This housing closes a car clutch and carries its clamping springs; 50,000 are needed a year. Heights are from the flat flywheel face, to which six 3/8 in bolts hold it, evenly spaced on 295.3 mm and tightened with a 9/16 in socket, 20 mm across outside. A 264 mm disc turns inside, in the lowest 8 mm. Twelve springs, 26 mm outside, push up at 62 mm with 0.8 kN each, on a 202 mm circle in three groups of four, 21.8° apart. Between the groups, on 184 mm, three 17 mm hexagon nuts with 13 mm sleeves press down at 64.8 mm with up to 6.3 kN. Groups and nuts are centred midway between bolts. Outboard of each nut a 25 mm lug, out to 128 mm radius, slides axially up to 54 mm and drives with 0.65 kN. Two hooks of 2 mm wire per nut hold at 56 mm, 63.7 mm out and 23.7 mm to either side. Under each nut a release lever points inward; off the flywheel it comes to rest against the cover at 52 mm, 61.5 mm out. A 100 mm bearing carrier enters the middle. Heat and lining dust must escape.

Springs push up and nuts pull down on the same crown, so it needs depth and folds rather than thickness. I draw it from 4 mm S355 sheet, redraw the middle into a sunken ring, then trim, pierce and paint it.

Twelve pockets scallop the crown's rim. Inside they are about 27.7 mm across, so they centre the springs without collars. The nuts sit in shallow round seats with 13.4 mm holes, and the ring's wall bulges inward around them. The ring lies at 56 mm, where the wire hooks need it, and its 123 mm opening passes the carrier and stops the levers with its lower edge.

The windows are 25.2 mm wide and punched from the side, leaving the lugs 0.2 mm of play. At each bolt the wall is set back by a round recess of almost 21 mm for the socket. Behind it the wall is ironed to 2.8 mm, so the disc clears by 2.3 mm. Three arches, 24 mm high, lift the flange below the spring groups and let air and dust through.

CAD program (FreeCAD, mm):

```python
"""Cover."""

import math
import FreeCAD as App
import Part
from FreeCAD import Vector

LEVER_ANGLES = (90, 210, 330)
GROUP_ANGLES = tuple(a + 60 for a in LEVER_ANGLES)  # a group of four springs lies between two levers
SPRING_CIRCLE_R, SPRING_PITCH = 101, 21.8
EYEBOLT_CIRCLE_R = 92
BOLT_CIRCLE_R, BOLTS, BOLT_HOLE_D = 11.625 * 25.4 / 2, 6, 9.7  # flywheel face: six 3/8 in bolts on 11 5/8 in
COVER_T, COVER_H = 4, 66
CROWN_R, WALL_SLOPE, CROWN_EDGE = 110.5, 31, 5.5
SKIRT_R, SKIRT_DRAFT, KNEE_R, FOOT_R = 141, 4, 12, 3
FLANGE_R, FLANGE_FLAT, FLANGE_CORNER = 157, 143, 30
POCKET_R, POCKET_DRAFT, POCKET_BLEND = 17.5, 5, 7
SPRING_HOLE_D, COIN_D, COIN_DEPTH = 17, 31, 0.2
RELIEF_R, RELIEF_DRAFT, RELIEF_BLEND, BOLT_SEAT_D = 10.3, 1, 12, 18  # room for a 9/16 in socket, and a flat for a 3/8 in lock washer
RELIEF_T = 2.8  # the wall is ironed thinner behind each bolt, so that the disc turns clear
ARCH_H, ARCH_R, ARCH_FOOT_R = 24, 65, 30
RAMP_Z, RAMP_SLOPE, RAMP_W, RAMP_CROWN, RAMP_CORNER, RAMP_BLEND = 52, 42, 46, 200, 14, 6
RING_Z, RING_R, RING_DRAFT, OPENING_R = 56, 82.5, 6, 61.5
BULGE_R, BULGE_BLEND = 17, 14
SEAT_D, SEAT_DEPTH, SEAT_RUNOUT, SEAT_EDGE = 27, 1.2, 3, 2
WINDOW_W, WINDOW_CORNER = 25.2, 1
WINDOW_LOW, WINDOW_HIGH, WINDOW_FROM, WINDOW_TO = 27.5, 60.5, 105, 137  # punched from the side by a cam, not along the axis
WIRE_HOLE_X, WIRE_HOLE_Y, WIRE_HOLE_D = 63.7, 23.7, 4  # no punch is thinner than the sheet
NUT_HOLE_D = 13.4

Z_AXIS = Vector(0, 0, 1)


def sin(degrees):
    return math.sin(math.radians(degrees))


def cos(degrees):
    return math.cos(math.radians(degrees))


def tan(degrees):
    return math.tan(math.radians(degrees))


def radius(point):
    return math.hypot(point.x, point.y)


def midpoint(edge):
    return edge.valueAt(edge.getParameterByLength(edge.Length / 2))


def creases(shape, z_from, z_to, within=FLANGE_R):
    """The sharp edges whose middles lie between two heights."""
    sharp = []
    for edge in shape.Edges:
        if edge.Degenerated:
            continue
        middle = midpoint(edge)
        if not (z_from - 0.01 < middle.z < z_to + 0.01 and radius(middle) < within):
            continue
        faces = shape.ancestorsOfType(edge, Part.Face)
        if len(faces) == 2:
            normals = [face.normalAt(*face.Surface.parameter(middle)) for face in faces]
            if math.degrees(normals[0].getAngle(normals[1])) > 3:
                sharp.append(edge)
    return sharp


def clean(shape):
    """The shape with its split faces and edges joined, cones included."""
    joiner = Part.ShapeUpgrade.UnifySameDomain(shape, True, True, True)
    joiner.build()
    return joiner.shape()


def fillet(shape, edges, r):
    return clean(shape.makeFillet(r, edges))


def uprights(prism):
    """The edges that run up the sides of a prism."""
    middle = prism.BoundBox.Center.z
    return [e for e in prism.Edges if abs(e.CenterOfMass.z - middle) < 1]


def flank(centre, r, draft, height, start, sweep):
    """A drafted wall that stands on an arc."""
    outward = Vector(cos(start), sin(start), 0)
    line = Part.makeLine(centre + outward * r, centre + outward * (r + height * tan(draft)) + Vector(0, 0, height))
    return line.revolve(centre, Z_AXIS, sweep)


def turn(angle):
    """A turn about the cover's axis."""
    return App.Placement(Vector(0, 0, 0), App.Rotation(Z_AXIS, angle))


def shift(x, y, z):
    return App.Placement(Vector(x, y, z), App.Rotation())


def polar(r, angle):
    """A place on a circle, with its x axis pointing outward."""
    return turn(angle) * shift(r, 0, 0)


def spread(shape, places):
    """A copy of the shape at each place."""
    copies = []
    for place in places:
        copy = shape.copy()
        copy.Placement = place * copy.Placement
        copies.append(copy)
    return copies


LEVER_PLACES = [turn(a) for a in LEVER_ANGLES]
SPRING_PLACES = [polar(SPRING_CIRCLE_R, a + (k - 1.5) * SPRING_PITCH) for a in GROUP_ANGLES for k in range(4)]
BOLT_PLACES = [polar(BOLT_CIRCLE_R, k * 360 / BOLTS) for k in range(BOLTS)]
SEAT_Z = COVER_H - SEAT_DEPTH
DIE_R = FLANGE_R + 20


def cover_form(inset):
    """All that lies under the cover's outer face (inset 0) or under its inner face (inset COVER_T)."""
    top, flange, base = COVER_H - inset, COVER_T - inset, -5
    crown, skirt = CROWN_R - inset / cos(WALL_SLOPE), SKIRT_R - inset / cos(SKIRT_DRAFT)
    knee_z = (crown + COVER_H * tan(WALL_SLOPE) - skirt - COVER_T * tan(SKIRT_DRAFT)) / (tan(WALL_SLOPE) - tan(SKIRT_DRAFT))
    knee_r = crown + (COVER_H - knee_z) * tan(WALL_SLOPE)

    # Dish
    half_bend, lean = (WALL_SLOPE - SKIRT_DRAFT) / 2, (WALL_SLOPE + SKIRT_DRAFT) / 2
    reach = (KNEE_R - inset) * tan(half_bend)
    gap = (KNEE_R - inset) * (1 / cos(half_bend) - 1)
    bottom_centre, top_centre = Vector(0, 0, base), Vector(0, 0, top)
    skirt_foot = Vector(skirt + (COVER_T - base) * tan(SKIRT_DRAFT), 0, base)
    knee_from = Vector(knee_r + reach * sin(SKIRT_DRAFT), 0, knee_z - reach * cos(SKIRT_DRAFT))
    knee_mid = Vector(knee_r - gap * cos(lean), 0, knee_z - gap * sin(lean))
    knee_to = Vector(knee_r - reach * sin(WALL_SLOPE), 0, knee_z + reach * cos(WALL_SLOPE))
    crown_rim = Vector(crown + inset * tan(WALL_SLOPE), 0, top)
    profile = Part.Wire([
        Part.makeLine(bottom_centre, skirt_foot),
        Part.makeLine(skirt_foot, knee_from),
        Part.Arc(knee_from, knee_mid, knee_to).toShape(),
        Part.makeLine(knee_to, crown_rim),
        Part.makeLine(crown_rim, top_centre),
        Part.makeLine(top_centre, bottom_centre),
    ])
    form = Part.Face(profile).revolve(Vector(0, 0, 0), Z_AXIS, 360)

    # Pockets that centre the springs
    pocket, depth = POCKET_R - inset * tan(45 - POCKET_DRAFT / 2), 25
    cone = Part.makeCone(pocket + depth * tan(POCKET_DRAFT), pocket, depth, Vector(0, 0, top - depth), Z_AXIS)
    form = clean(form.fuse(spread(cone, [place * turn(180) for place in SPRING_PLACES])))
    form = fillet(form, creases(form, top - depth, top - 1), POCKET_BLEND + inset)

    # Ramps in the wall, over the arches
    ramp = (
        shift(CROWN_R + (COVER_H - RAMP_Z) * tan(WALL_SLOPE), 0, RAMP_Z)
        * App.Placement(Vector(0, 0, 0), App.Rotation(Vector(0, 1, 0), -RAMP_SLOPE))
        * shift(0, 0, 4)
    )
    half_w = RAMP_W / 2 - inset
    corner_x = math.sqrt((RAMP_CROWN - inset) ** 2 - half_w ** 2) - RAMP_CROWN
    corners = [Vector(corner_x, half_w, 0), Vector(-30, half_w, 0), Vector(-30, -half_w, 0), Vector(corner_x, -half_w, 0)]
    section = Part.Wire([
        Part.makeLine(corners[0], corners[1]),
        Part.makeLine(corners[1], corners[2]),
        Part.makeLine(corners[2], corners[3]),
        Part.Arc(corners[3], Vector(-inset, 0, 0), corners[0]).toShape(),
    ])
    block = Part.Face(section).extrude(Vector(0, 0, -RAMP_W))
    block = block.makeFillet(RAMP_CORNER - inset, [e for e in uprights(block) if e.CenterOfMass.x > -15])
    form = clean(form.fuse(spread(block, [turn(a) * ramp for a in GROUP_ANGLES])))

    # Room for the bolt heads
    relief = RELIEF_R + (RELIEF_T if inset else 0)
    cone = Part.makeCone(relief, relief + 40 * tan(RELIEF_DRAFT), 40, Vector(0, 0, base), Z_AXIS)
    form = clean(form.cut(spread(cone, BOLT_PLACES)))
    bolts = [place.Base for place in BOLT_PLACES]
    edges = [
        e for e in creases(form, 0, ARCH_H + COVER_T)
        if min(radius(midpoint(e) - b) for b in bolts) < 2 * RELIEF_R
    ]
    form = fillet(form, edges, RELIEF_BLEND - inset)

    # Flange with three cooling arches
    form = clean(form.fuse([Part.makeCylinder(DIE_R, 25, Vector(0, 0, flange - 25))]))
    rise = math.degrees(math.acos(1 - ARCH_H / (ARCH_R + ARCH_FOOT_R)))
    span = (ARCH_R + ARCH_FOOT_R) * sin(rise)
    foot = ARCH_FOOT_R + inset
    mid_x, mid_z = span - foot * sin(rise / 2), flange + foot * (1 - cos(rise / 2))
    end_x, end_z = span - foot * sin(rise), flange + foot * (1 - cos(rise))
    points = [
        Vector(SPRING_CIRCLE_R, y, z)
        for y, z in (
            (-span, flange),
            (-mid_x, mid_z),
            (-end_x, end_z),
            (0, flange + ARCH_H),
            (end_x, end_z),
            (mid_x, mid_z),
            (span, flange),
            (span, base),
            (-span, base),
        )
    ]
    outline = Part.Wire([
        Part.Arc(points[0], points[1], points[2]).toShape(),
        Part.Arc(points[2], points[3], points[4]).toShape(),
        Part.Arc(points[4], points[5], points[6]).toShape(),
        Part.makeLine(points[6], points[7]),
        Part.makeLine(points[7], points[8]),
        Part.makeLine(points[8], points[0]),
    ])
    arch = Part.Face(outline).extrude(Vector(DIE_R + 5 - SPRING_CIRCLE_R, 0, 0))
    form = clean(form.fuse(spread(arch, [turn(a) for a in GROUP_ANGLES])))
    form = fillet(form, creases(form, ARCH_H + 5, top - 5), RAMP_BLEND + inset)
    form = fillet(form, creases(form, flange, top - 5, BOLT_CIRCLE_R), FOOT_R + inset)

    # Sunken inner ring, bulging round the nuts
    wall = inset * tan(45 - RING_DRAFT / 2)
    ring_r, bulge_r, blend_r = RING_R + wall, BULGE_R - wall, BULGE_BLEND + wall
    floor_z, height = RING_Z - inset, COVER_H - RING_Z + 2
    # The blend's centre, the nut and the cover's axis form a triangle
    a_side, n_side = ring_r - blend_r, bulge_r + blend_r
    axis_angle = math.degrees(math.acos((a_side ** 2 + EYEBOLT_CIRCLE_R ** 2 - n_side ** 2) / (2 * a_side * EYEBOLT_CIRCLE_R)))
    nut_angle = math.degrees(math.acos((n_side ** 2 + EYEBOLT_CIRCLE_R ** 2 - a_side ** 2) / (2 * n_side * EYEBOLT_CIRCLE_R)))
    flanks = []
    for a in LEVER_ANGLES:
        axis = Vector(0, 0, floor_z)
        nut = axis + polar(EYEBOLT_CIRCLE_R, a).Base
        left = axis + polar(a_side, a + axis_angle).Base
        right = axis + polar(a_side, a - axis_angle).Base
        flanks += [
            flank(right, blend_r, RING_DRAFT, height, a - axis_angle, axis_angle + nut_angle),
            flank(nut, bulge_r, -RING_DRAFT, height, a + 180 - nut_angle, 2 * nut_angle),
            flank(left, blend_r, RING_DRAFT, height, a - nut_angle, axis_angle + nut_angle),
            flank(axis, ring_r, RING_DRAFT, height, a + axis_angle, 360 / len(LEVER_ANGLES) - 2 * axis_angle),
        ]
    ends = []
    for z in (floor_z, floor_z + height):
        rim = [e for f in flanks for e in f.Edges if abs(e.CenterOfMass.z - z) < 0.01]
        ends.append(Part.Face(Part.Wire(rim)))
    ring = Part.makeSolid(Part.makeShell(flanks + ends))
    form = clean(form.cut([ring]))
    form = fillet(form, creases(form, top, top), CROWN_EDGE - inset)
    form = fillet(form, creases(form, RING_Z - inset, RING_Z - inset), FOOT_R + inset)

    # Nut seats
    seat_r = (SEAT_D + 1.5 * inset) / 2
    run, seat_z = SEAT_RUNOUT / 2, SEAT_Z - inset
    slot = Part.Wire([
        Part.makeLine(Vector(-run, seat_r, seat_z), Vector(run, seat_r, seat_z)),
        Part.Arc(Vector(run, seat_r, seat_z), Vector(run + seat_r, 0, seat_z), Vector(run, -seat_r, seat_z)).toShape(),
        Part.makeLine(Vector(run, -seat_r, seat_z), Vector(-run, -seat_r, seat_z)),
        Part.Arc(Vector(-run, -seat_r, seat_z), Vector(-run - seat_r, 0, seat_z), Vector(-run, seat_r, seat_z)).toShape(),
    ])
    seat = Part.Face(slot).extrude(Vector(0, 0, 2 * SEAT_DEPTH))
    form = clean(form.cut(spread(seat, [polar(EYEBOLT_CIRCLE_R - SEAT_RUNOUT / 2, a) for a in LEVER_ANGLES])))

    # Outside only: the seats' rounded lips, and flats coined over the springs and under the bolt heads
    if not inset:
        form = fillet(form, creases(form, SEAT_Z, SEAT_Z, EYEBOLT_CIRCLE_R - SEAT_D / 2), SEAT_EDGE)
        coin = Part.makeCylinder(COIN_D / 2, 1, Vector(0, 0, top - COIN_DEPTH))
        form = clean(form.cut(spread(coin, SPRING_PLACES)))
        bolt_seat = Part.makeCylinder(BOLT_SEAT_D / 2, FOOT_R, Vector(0, 0, flange))
        form = clean(form.cut(spread(bolt_seat, BOLT_PLACES)))
    return form


outside, inside = cover_form(0), cover_form(COVER_T)
cover = clean(outside.cut([inside]))

# Six-sided flange
half_arc = 180 / BOLTS - math.degrees(math.acos(FLANGE_FLAT / FLANGE_R))
outline = []
for k in range(BOLTS):
    a = k * 360 / BOLTS
    start, middle, end, following = [
        Vector(FLANGE_R * cos(b), FLANGE_R * sin(b), -1)
        for b in (a - half_arc, a, a + half_arc, a + 360 / BOLTS - half_arc)
    ]
    outline += [Part.Arc(start, middle, end).toShape(), Part.makeLine(end, following)]
flange_prism = Part.Face(Part.Wire(outline)).extrude(Vector(0, 0, COVER_H + 2))
flange_prism = flange_prism.makeFillet(FLANGE_CORNER, uprights(flange_prism))
cover = clean(cover.common([flange_prism]))

# Central opening, and holes for bolts, springs, nuts and wire hooks
holes = []
for d, places in (
    (2 * OPENING_R, [turn(0)]),
    (BOLT_HOLE_D, BOLT_PLACES),
    (SPRING_HOLE_D, SPRING_PLACES),
    (NUT_HOLE_D, [polar(EYEBOLT_CIRCLE_R, a) for a in LEVER_ANGLES]),
    (WIRE_HOLE_D, [place * shift(WIRE_HOLE_X, y, 0) for place in LEVER_PLACES for y in (WIRE_HOLE_Y, -WIRE_HOLE_Y)]),
):
    holes += spread(Part.makeCylinder(d / 2, COVER_H + 2, Vector(0, 0, -1)), places)
cover = clean(cover.cut(holes))

# Windows that drive the plate's lugs
window = Part.makeBox(
    WINDOW_TO - WINDOW_FROM, WINDOW_W, WINDOW_HIGH - WINDOW_LOW, Vector(WINDOW_FROM, -WINDOW_W / 2, WINDOW_LOW)
)
window = window.makeFillet(
    WINDOW_CORNER, [e for e in window.Edges if abs(e.CenterOfMass.x - (WINDOW_FROM + WINDOW_TO) / 2) < 1]
)
cover = clean(cover.cut(spread(window, LEVER_PLACES)))

result = cover
Part.show(result)
```
